When a drone lands, its two splayed legs try to spread. A link across the rear face of a plywood frame must let their sideways moments cancel. A second link on another frame, 39 mm ahead, takes half the load.

- Datum: aircraft centreline, heights from the floor.
- Four M3 bolts clamp the link, the frame and the leg sockets: two at x ±61.3, height 185.1, and two at x ±55.8, height 196.9.
- The link is also glued to the frame, which has an opening 60 mm wide behind the link's middle.
- The battery floor's underside is at height 213; stay below it.
- A touchdown gives 213 N upward on a foot, 83.5 mm outboard of its bolts. That is 17.8 N·m per leg, so 8.9 N·m in this link.
- The push along the fuselage goes into the frames.
- Damp air and wet grass.
- Yearly need: 150.

Equal and opposite moments at the two ends bend the link evenly along its length, so I want material at the top and bottom edges. A plate 2 mm thick does this. It is laser-cut from 6061-T6 and anodised against the damp.

The outline runs 6 mm outside the bolt centres, which makes the plate 134.6 mm long and 23.8 mm high, with its top 10 mm below the battery floor. An 84 x 11 mm slot takes out the lightly stressed middle and leaves two bars, each 6.4 mm high.

The bars' centres are 17.4 mm apart, so 8.9 N·m puts 510 N in each. On 12.8 mm² that is 40 MPa on average and 52 MPa at the plate's outer edges, well under the alloy's yield of about 240 MPa. The upper bar is in compression. The bolts clamp the plate flat at both ends, so the bar can't turn there. Even over the whole 112 mm between the upper bolts it would buckle only at about 930 N, 1.8 times its load, and the glue to the frame shortens its free length further. The slot stops 12 mm short of the upper bolt holes, so the plate is solid where the bolts load it. The holes are 3.4 mm for M3.

The part in FreeCAD (millimetres):

```python
"""Leg bridge, drawn flat: x across from the centreline, y up from the floor, z through the thickness."""

import math

import FreeCAD as App
import Part
from FreeCAD import Vector

M3_CLEAR = 3.4
FOOT_X, FOOT_R, LEG_SPLAY = 142, 12, 25
LEG_L = 210
SOCKET_L, SOCKET_BOLTS = 25, (6, 19)
BRIDGE_T, BRIDGE_R = 2, 6


def rounded(x, y, length, width, radius, height):
    block = Part.makeBox(length, width, height, Vector(x - length / 2, y - width / 2, 0))
    corners = [e for e in block.Edges if e.BoundBox.ZLength > height / 2]
    return block.makeFillet(radius, corners)


def both(places):
    """Places on the left, then the same on the right."""
    return [*places, *((-x, z) for x, z in places)]


splay = math.radians(LEG_SPLAY)
LEG_HOLES = both([
    (FOOT_X - (LEG_L - SOCKET_L + z) * math.sin(splay), FOOT_R + (LEG_L - SOCKET_L + z) * math.cos(splay))
    for z in SOCKET_BOLTS
])  # from behind: left low, left high, right low, right high
hole = M3_CLEAR

(low_x, low_z), (high_x, high_z) = LEG_HOLES[:2]

# on the rear face of the rear leg frame: half of the legs' sideways moments cancels in it
outline = Part.makePolygon([
    Vector(-low_x, low_z, 0),
    Vector(low_x, low_z, 0),
    Vector(high_x, high_z, 0),
    Vector(-high_x, high_z, 0),
    Vector(-low_x, low_z, 0),
])
plate = Part.Face(outline).makeOffset2D(BRIDGE_R).extrude(Vector(0, 0, BRIDGE_T))
plate = plate.cut(rounded(0, (low_z + high_z) / 2, 84, 11, 5, BRIDGE_T))
for x, z in LEG_HOLES:
    plate = plate.cut(Part.makeCylinder(hole / 2, BRIDGE_T, Vector(x, z, 0)))

result = plate
Part.show(result)
```
